Disinfectant for a fogging robot, 8 litres to the brim, rides in this vessel, of which 300 are made a year. Positions run from the middle of its main floor (x aft, y right, z up, mm): it stands on foam in a room 145 × 300 × 265, which a drip tray narrows to 141 × 266 up to z 13, and behind that it may reach x 137 up to z 50. Push-in seals need 16 mm holes in the left wall at x 0, z 45 and 209, and in the roof at -35, -101 and 41, -100, and 25 mm holes in the right wall at x 0, z 33 and 210, in the roof at 29, 85 and in the rear wall at y 92, z 224; a screw port with a 113.6 mm pilot is welded to the rear wall at y -50, z 145. A 19 mm hose leaves downward at 105, -50, and must empty it by gravity.

A hollow vessel without a seam can't leak at one, and 300 a year don't pay for a blow mould. So the tank is rotationally moulded in HDPE, which stands up to disinfectants and can be welded to the port.

The body is 136 × 260 × 255 mm with 3 mm walls. Inside, 130 × 254 × 249 mm less the rounded edges, plus the toe, makes 8.3 litres. The edges are rounded by 16 mm, so that the powder flows and the wall stays even.

The outlet lies behind the body. The floor therefore runs out level into a toe 60 mm wide and 45 high, which ends in a spout 30 mm long. At 19.4 mm outside, the spout stretches the hose a little.

All openings are cut afterwards: the 114 mm hand hole on a router, the spout's bore and the seals' holes in a drilling jig. Plain holes suit push-in seals and need no moulded threads.

CAD program (FreeCAD, mm):

```python
"""Tank."""

import math
import FreeCAD as App
import Part
from FreeCAD import Vector

WALL = 3  # moulded HDPE
WINDOW_X = 33
PAD = (30, 120, 3)
MID = 330  # upper face
TRAY_T = 2
TANK_X, TANK, TANK_R, TANK_Z = WINDOW_X, (136, 260, 255), 16, MID + TRAY_T + PAD[2]  # 8.3 litres to the brim, 7.1 to the overflow
TANK_TOP = TANK_Z + TANK[2]
GLASS_Z = (380, 544)
FLOAT_X = TANK_X
FLOAT_Z = (368, 545)
SPILL_Z = 559
SPOUT_AT, SPOUT_L, SPOUT_BORE, OUTLET_HOSE, TOE_END, TOE = (138, -50), 30, 12, 19, 166, (60, 45)
HAND_Z = 480
HAND_HOLE = 114
DRAINS = [(132, -104), (132, 92)]
CHAMBER_AT = (-2, -101)
OVERFLOW = (0, 0)
OVERFLOW_AT = (CHAMBER_AT[0] + OVERFLOW[0], CHAMBER_AT[1] + OVERFLOW[1])
PUMP_AT = (74, -100)
FILL_AT = (62, 85)
BARB = 0.4

X, Y, Z = Vector(1, 0, 0), Vector(0, 1, 0), Vector(0, 0, 1)


def creased(form, edge):
    faces = [f for f in form.Faces if any(edge.isSame(e) for e in f.Edges)]
    if len(faces) != 2:
        return False
    middle = edge.valueAt((edge.FirstParameter + edge.LastParameter) / 2)
    a, b = [f.normalAt(*f.Surface.parameter(middle)) for f in faces]
    return math.degrees(a.getAngle(b)) > 15


def tank_form(inset=0):
    """The origin lies under the middle of the main body."""
    back, (x, y) = TANK[0] / 2 - inset, (SPOUT_AT[0] - TANK_X, SPOUT_AT[1])
    half, spout = TOE[0] / 2 - inset, (OUTLET_HOSE + BARB) / 2 - inset
    body = Part.makeBox(*(size - 2 * inset for size in TANK), Vector(-back, inset - TANK[1] / 2, inset))
    toe = Part.makeBox(TOE_END - TANK_X - inset, 2 * half, TOE[1] - 2 * inset, Vector(0, y - half, inset))
    form = body.fuse(toe).removeSplitter()

    # upper edges along the toe
    edges = [e for e in form.Edges
             if e.BoundBox.YLength < 0.01 and e.BoundBox.ZLength < 0.01
             and TOE[1] / 2 < e.CenterOfMass.z < TOE[1] + 0.01]
    form = form.makeFillet(TANK_R + 4 - inset, edges)

    # where the toe meets the main body
    edges = [e for e in form.Edges
             if abs(e.CenterOfMass.x - back) < 0.01 and inset + 1 < e.CenterOfMass.z < TOE[1] + 1]
    form = form.makeFillet(4 + inset, edges)

    form = form.makeFillet(TANK_R - inset, [e for e in form.Edges if creased(form, e)])

    # the spout, rounded at its mouth and at its root
    form = form.fuse(rod(2 * spout, inset - SPOUT_L, TOE[1] / 2, Vector(x, y, 0)))
    for z, blend in ((inset - SPOUT_L, 4 - inset), (inset, 2 + inset)):
        edges = [e for e in form.Edges
                 if abs(e.Length - 2 * math.pi * spout) < 0.01 and abs(e.CenterOfMass.z - z) < 0.01]
        form = form.makeFillet(blend, edges)
    return form


def rod(d, low, high, at=Vector(0, 0, 0), way=Z):
    """A cylinder between two heights on the axis that leaves a point in the given direction."""
    return Part.makeCylinder(d / 2, high - low, at + way * low, way)


GLASS_PORTS = [(Vector(TANK_X, -TANK[1] / 2, z), -Y) for z in GLASS_Z]
FLOAT_PORTS = [(Vector(FLOAT_X, TANK[1] / 2, z), Y) for z in FLOAT_Z]
SPILL_PORT = (Vector(TANK_X + TANK[0] / 2, DRAINS[1][1], SPILL_Z), X)
HAND_PORT = (Vector(TANK_X + TANK[0] / 2, SPOUT_AT[1], HAND_Z), X)
SPOUT_PORT = (Vector(*SPOUT_AT, TANK_Z - SPOUT_L), -Z)
FILL_PORT = (Vector(*FILL_AT, TANK_TOP), Z)
TANK_PORTS = {
    16: [*GLASS_PORTS, (Vector(*OVERFLOW_AT, TANK_TOP), Z), (Vector(*PUMP_AT, TANK_TOP), Z)],
    25: [*FLOAT_PORTS, FILL_PORT, SPILL_PORT],
    SPOUT_BORE: [SPOUT_PORT],
}
TANK_AT = Vector(TANK_X, 0, TANK_Z)

tank = tank_form().cut(tank_form(WALL))
for d, places in TANK_PORTS.items():
    for at, way in places:
        tank = tank.cut(rod(d, -2 * WALL, 2 * WALL, at - TANK_AT, way))
at, way = HAND_PORT
tank = tank.cut(rod(HAND_HOLE, -2 * WALL, 1, at - TANK_AT, way))

result = tank
Part.show(result)
```
